Design the side member of the thigh section of a care bed's deck, which swings up 45° at the hip while the knee folds by up to 60°. From the hip hinge axis, the knee axis is 373 mm away at the same level; the mattress lies 12.5 mm above the axes and the rest pads 12.5 mm below them, and the neighbouring sections end 20.5 mm beyond each axis. The bed's fixed rails stand 420 mm from its middle and need a finger gap of 25 mm; a driven cross member with gussets props the side up to 173 mm from the hip. A person kneeling at the knee end puts 1,000 N on one side. Two per bed make 4,000 a year.

The levels of mattress and pads fix the height at 25 mm. A 25 x 25 x 1.5 mm tube of S355 steel fits, and with its outer face 394 mm from the middle of the bed it leaves 26 mm for fingers.

Beyond the gusset the side is a cantilever of 200 mm. A load of 1,000 N at its end gives 1,000 x 200 / 1,000 mm³ = 200 MPa, well under the 355 MPa yield.

The tube is 332 mm long and stops 20.5 mm short of each hinge axis, like the neighbouring sections, so their corners do not meet when the knee folds. It is sawn square and left undrilled, as cross bars, slats and gussets are welded to it. The section is then powder-coated, and plugs close the tube ends.

The model, in OpenSCAD:

```openscad
// Thigh side, along x from its hip end, which lies 20.5 mm from the hip axis toward the knee.

$fn = 96;

DECK_TUBE = [25, 25, 1.5];
CORNER = 1.5;  // corner radius of a tube, in walls
HINGES_X = [-238, 53, 426];
HINGE_REACH = 20.5;
HIP_X = HINGES_X[1];
KNEE_X = HINGES_X[2];

w = DECK_TUBE[0];
h = DECK_TUBE[1];
wall = DECK_TUBE[2];
x0 = 0;
x1 = KNEE_X - HIP_X - 2 * HINGE_REACH;

module rounded_rect(size, r) {
    offset(r = r)
        offset(delta = -r)
            square(size, center = true);
}

translate([x0, 0, 0])
    rotate([90, 0, 90])
        linear_extrude(height = x1 - x0)
            difference() {
                rounded_rect([w, h], CORNER * wall);
                rounded_rect([w - 2 * wall, h - 2 * wall], (CORNER - 1) * wall);
            }
```
